- Fills the corner where a spiral track leaves the floor of a feeder bowl, as firm backing for a soft lining sprayed over it.
- Floor: level 304 sheet. Wall: inside radius 98.5 mm.
- Track: flat bar 8 x 2 mm against the wall, leaning 8° toward it. Seen from above, it climbs clockwise. It starts at a square end; the middle of its upper face is there 2.5 mm above the floor.
- The finished running face lies 1 mm over the bar and falls back toward the floor at 2.4°. The backing must leave about 1 mm of lining or more everywhere.
- Inserts of 1.2 g slide over it at 100 Hz.
- 100 a year.

The lining makes the running face, so this piece only has to stay under it. That allows a plain wedge instead of a twisted surface.

I laser cut a curved strip from 2 mm 304, the floor's own material, so it can be welded down. It follows the wall at 98.5 mm radius, is 8 mm wide like the track, and covers 14°, about 23 mm of path.

The top is then ground flat at 4°. It rises from a 0.3 mm lip to about 1.9 mm beside the bar's end. The lip keeps a weldable edge instead of a feather.

The tightest place is at the wall beside the bar, where the leaning face is lowest. There the running face lies about 3 mm above the floor and the wedge about 2 mm, which leaves the 1 mm asked for.

The part in FreeCAD (millimetres):

```python
"""Spiral ramp."""

from math import cos, radians, sin

import FreeCAD as App
import Part
from FreeCAD import Vector

SHEET = 1.5
BOWL_R = 100
SPIRAL_W = 8
SPIRAL_T = 2
SPIRAL_BANK = 8
RAMP_SWEEP, RAMP_BEVEL, RAMP_LIP = 14, 4, 0.3  # only the lining's backing: over it the running face keeps the spiral's 2.4 degrees, and meets the floor without a lip
SPIRAL_R = round(BOWL_R - SHEET - (SPIRAL_W * cos(radians(SPIRAL_BANK)) + SPIRAL_T * sin(radians(SPIRAL_BANK))) / 2, 2)

outer = BOWL_R - SHEET
inner = outer - SPIRAL_W
profile = Part.Face(Part.makePolygon([
    Vector(inner, 0, 0),
    Vector(outer, 0, 0),
    Vector(outer, 0, SPIRAL_T),
    Vector(inner, 0, SPIRAL_T),
    Vector(inner, 0, 0),
]))
ramp = profile.revolve(Vector(0, 0, 0), Vector(0, 0, -1), RAMP_SWEEP)

bevel = Part.makeBox(6 * SPIRAL_W, SPIRAL_R, 2 * SPIRAL_T, Vector(-3 * SPIRAL_W, -SPIRAL_R / 2, 0))
bevel.rotate(Vector(0, 0, 0), Vector(1, 0, 0), -RAMP_BEVEL)
bevel.translate(Vector(SPIRAL_R, 0, RAMP_LIP))
ramp = ramp.cut(bevel)

result = ramp
Part.show(result)
```
